- Closes one bay in the wall of a field robot's body against dust and rain. It carries no structural load.
- Bay: 720 mm between two posts, 260 mm between sill and top bar. The posts are 20 mm square. After welding, the bay's width may be off by a millimetre or so.
- The posts have M4 threads in the faces that look into the bay, 10 mm behind their outer faces: two 160 mm apart on one post and two 130 mm apart on the other, centred in height.
- Weld beads fill the bay's four corners.
- Behind the posts' inner faces stands a brace, so stay within 20 mm of depth.
- No screw heads outside.
- 60 a year.

Screws that face sideways into the posts ask for a flange at each end. The panel is a shallow tray: 1 mm DC01 sheet, laser cut and folded twice, which suits 60 a year without a press tool. The flanges also stiffen its ends, and the screws go in from inside the body.

It measures 717 mm over the flanges, so 1.5 mm is left at each post. Foam tape fills that gap and takes up the welded frame's error. The height of 256 mm leaves 2 mm at top and bottom for a foam lip.

The flanges are 17 mm deep. With the face set 2 mm behind the posts they end at 19 mm, just short of the brace. The 4.5 mm holes lie 8 mm behind the face and so meet the threads at 10.

Each corner is notched, 8 mm in height and 6 mm into the face, to clear the weld beads. Paint comes last.

The notches go through the face too. With the gaps beside them, each leaves an opening 7.5 mm wide and 10 mm high, which the weld bead and the foam close only in part, so dust and rain could enter. All four corners are therefore filled from outside with elastic MS polymer sealant once the painted panel is screwed in. It is pressed in against the bead and the ends of the foam, and smoothed on to the face, the post and the sill or top bar. To take the panel out, the sealant has to be cut, and it is renewed afterwards.

The model, in build123d:

```python
"""Side panel.

It stands on its end: x points out of the body, from the flanges' free edges; y runs along the panel's height, from the middle;
z runs along the bay, from the outside of the flange whose holes are 160 apart.
"""

import math
from collections import namedtuple
from functools import cache
from build123d import *

Tube = namedtuple("Tube", "w h wall")
Fold = namedtuple("Fold", "legs angles t radius width")  # legs along the underside, corner to corner
Bore = namedtuple("Bore", "at along d depth kind fine", defaults=("drill", None))  # kind: drill, sink (with a chamfered mouth), ream or tap; fine: the pitch of a fine thread
X, Y, Z = Vector(1, 0, 0), Vector(0, 1, 0), Vector(0, 0, 1)
BASE = (Align.CENTER, Align.CENTER, Align.MIN)
BOTH = (-1, 1)
LEAD_IN = 0.5
CLEAR = {1.6: 1.8, 2: 2.4, 3: 3.4, 4: 4.5, 5: 5.5, 6: 6.6, 8: 9, 10: 11}
BODY = 1500
BAR = Tube(20, 20, 2)
POST_L = 260
BAR_SPAN = BODY - 2 * BAR.w
BAY = (BAR_SPAN - BAR.w) / 2
PANEL_T, PANEL_GAP, PANEL_FLANGE = 1, 2, 17
PANEL_SCREWS = (160, 130)  # on its two flanges, so that the rivet nuts miss each other in a post
PANEL_NOTCH = (6, 8)  # into the face, and in height; filled with sealant once the panel is screwed in
PANEL_PLAY = 1.5
PANEL_H = POST_L - 2 * PANEL_GAP
PANEL_HOLE = PANEL_FLANGE + PANEL_GAP - BAR.w / 2


def frame(origin, z=Z, x=None):
    """A place: its origin, the way its z points, and the way its x points."""
    return Location(Plane(origin, x_dir=x, z_dir=z) if x is not None else Plane(origin, z_dir=z))


def drill(bores):
    """Cuts holes in the part that is being built."""
    for d, depth in {(b.d, b.depth) for b in bores}:
        with Locations(*[frame(Vector(b.at) - Vector(b.along), b.along) for b in bores if (b.d, b.depth) == (d, depth)]):
            Cylinder(d / 2, depth + 2, align=BASE, mode=Mode.SUBTRACT)
    for b in bores:
        if b.kind == "sink":
            lead_in(b.at, -Vector(b.along), b.d)


def lead_in(at, out, d):
    """Chamfers the mouth of a bore in the part that is being built."""
    with Locations(frame(at, -Vector(out))):
        Cone(d / 2 + LEAD_IN, d / 2 - LEAD_IN, 2 * LEAD_IN, align=BASE, mode=Mode.SUBTRACT)


def flats(fold):
    """The straight lengths of a bent strip."""
    backs = [0, *((fold.radius + fold.t * (a > 0)) * math.tan(math.radians(abs(a) / 2)) for a in fold.angles), 0]
    return [leg - a - b for leg, a, b in zip(fold.legs, backs, backs[1:])]


def on_leg(fold, leg, along, y=0):
    """A place on the underside of a bent strip, so far along a leg from its corner, with z into the metal."""
    corner, heading = Vector(0, y, 0), X
    for length, angle in zip(fold.legs[:leg], fold.angles):
        corner, heading = corner + heading * length, heading.rotate(Axis.Y, -angle)
    return Plane(corner + heading * along, x_dir=heading, z_dir=heading.cross(Y))


def leg_holes(fold, holes):
    return [Bore(p.origin, p.z_dir, d, fold.t) for leg, along, y, d in holes for p in [on_leg(fold, leg, along, y)]]


def bend(fold):
    """Adds a bent strip that starts along +x and is fold.width wide across y."""
    with BuildSketch(Plane.XZ) as section:
        with BuildLine():
            ends = []
            for lift in (0, fold.t):
                tip, heading = Y * lift, X
                for length, angle in zip(flats(fold), (*fold.angles, 0)):
                    tip = Line(tip, tip + heading * length) @ 1
                    if angle:
                        arc = JernArc(tip, heading, fold.radius + (fold.t - lift if angle > 0 else lift), angle)
                        tip, heading = arc @ 1, arc % 1
                ends.append(tip)
            Line((0, 0), (0, fold.t))
            Line(*ends)
        make_face()
    extrude(section.sketch, fold.width / 2, both=True)


def panel_fold(bay):
    return Fold((PANEL_FLANGE, bay - 2 * PANEL_PLAY, PANEL_FLANGE), (90, 90), PANEL_T, PANEL_T, PANEL_H)


PANEL_HOLES = [(leg, along, s * apart / 2, CLEAR[4]) for leg, along, apart in zip((0, 2), (PANEL_HOLE, PANEL_FLANGE - PANEL_HOLE), PANEL_SCREWS) for s in BOTH]


def panel(bay):
    """A panel that is screwed to the posts from inside, by two flanges; its corners are notched for the welds."""
    with BuildPart() as part:
        bend(panel_fold(bay))
        drill(leg_holes(panel_fold(bay), PANEL_HOLES))
        with Locations(*[(0, s * PANEL_H / 2, z) for s in BOTH for z in (0, panel_fold(bay).legs[1])]):
            Box(4 * PANEL_FLANGE, 2 * PANEL_NOTCH[1], 2 * PANEL_NOTCH[0], mode=Mode.SUBTRACT)
    return part.part


@cache
def make_side_panel():
    return panel(BAY)


result = make_side_panel()
```
